Datum: the outer face of a 4 mm steel side plate, on the pivot's axis.
- The part holds a plain bush in which a tilting head's 25 mm pin turns. There is one in each side plate, 2,000 a year.
- Bush: 30 mm outside, pressed in from the inner side, 16.5 mm long under a 36 mm collar, 2 mm thick.
- Plate: the pivot's hole is cut to suit. Four M6 x 10 screws come from inside on a 52 mm circle.
- Outside, a 64 mm disc turns with the pin, its inner face at least 7.2 mm from the datum when the head is midway in its end play. The left side locates the head: there it can shift 0.2 mm either way, until the disc meets the housing or the pin's shoulder meets the bush's collar.
- Inside, the pin has a 32 mm shoulder, at least 12.7 mm from the datum when the head is midway. Screw heads on a 52 mm circle turn with the pin, as near as 13.7 mm from the datum, and a moving wheel passes 20 mm from it.
- Radial load up to 1.1 kN, turning slowly by hand.
- Dusty workshop.

A 4 mm plate is too thin to hold a 16.5 mm bush, so the housing has to lengthen the seat on both sides of it. It is all round, and I turn it from free-cutting steel with boss, seat and flange in one chucking, so that they run true to each other.

The flange is 7 mm thick, just under the turning disc, and gives the screws 6 mm of thread. At 72 mm across it leaves 10 mm from the screws' centres to its edge. The boss, 38 mm across, passes through the plate and ends 10.5 mm inside the datum, which makes the seat 17.5 mm long. The bush's collar then ends at 12.5 mm, 0.2 mm short of the pin's shoulder, so the boss can't be longer. The turning screw heads and the wheel lie further in.

The boss wall is 4 mm. If the boss bears on the plate's hole, 1,100 / (38 x 4) is about 7 MPa.

CAD program (OpenSCAD, mm):

```openscad
// Pivot housing.

$fn = 144;

BREAK = 0.5;  // chamfer on turned edges
PIVOT_DISC = 7;
PIVOT_DISC_D = 72;
PIVOT_BOSS = 10.5;
PIVOT_BOSS_D = 38;
PIVOT_SEAT = 30;
PIVOT_SCREW_R = 26;
PIVOT_SCREW_D = 6;
eps = 0.1;

// The section that the housing is revolved from, with every outer edge chamfered.
module half_section() {
    boss = PIVOT_BOSS_D / 2;
    disc = PIVOT_DISC_D / 2;
    seat = PIVOT_SEAT / 2;
    polygon([
        [boss - BREAK, -PIVOT_BOSS],
        [boss, -PIVOT_BOSS + BREAK],
        [boss, 0],
        [disc - BREAK, 0],
        [disc, BREAK],
        [disc, PIVOT_DISC - BREAK],
        [disc - BREAK, PIVOT_DISC],
        [seat + BREAK, PIVOT_DISC],
        [seat, PIVOT_DISC - BREAK],
        [seat, -PIVOT_BOSS + BREAK],
        [seat + BREAK, -PIVOT_BOSS]
    ]);
}

module housing() {
    difference() {
        rotate_extrude() half_section();
        for (angle = [45 : 90 : 315])
            rotate([0, 0, angle])
                translate([PIVOT_SCREW_R, 0, -eps])
                    cylinder(d = PIVOT_SCREW_D, h = PIVOT_DISC + 2 * eps);
    }
}

housing();
```
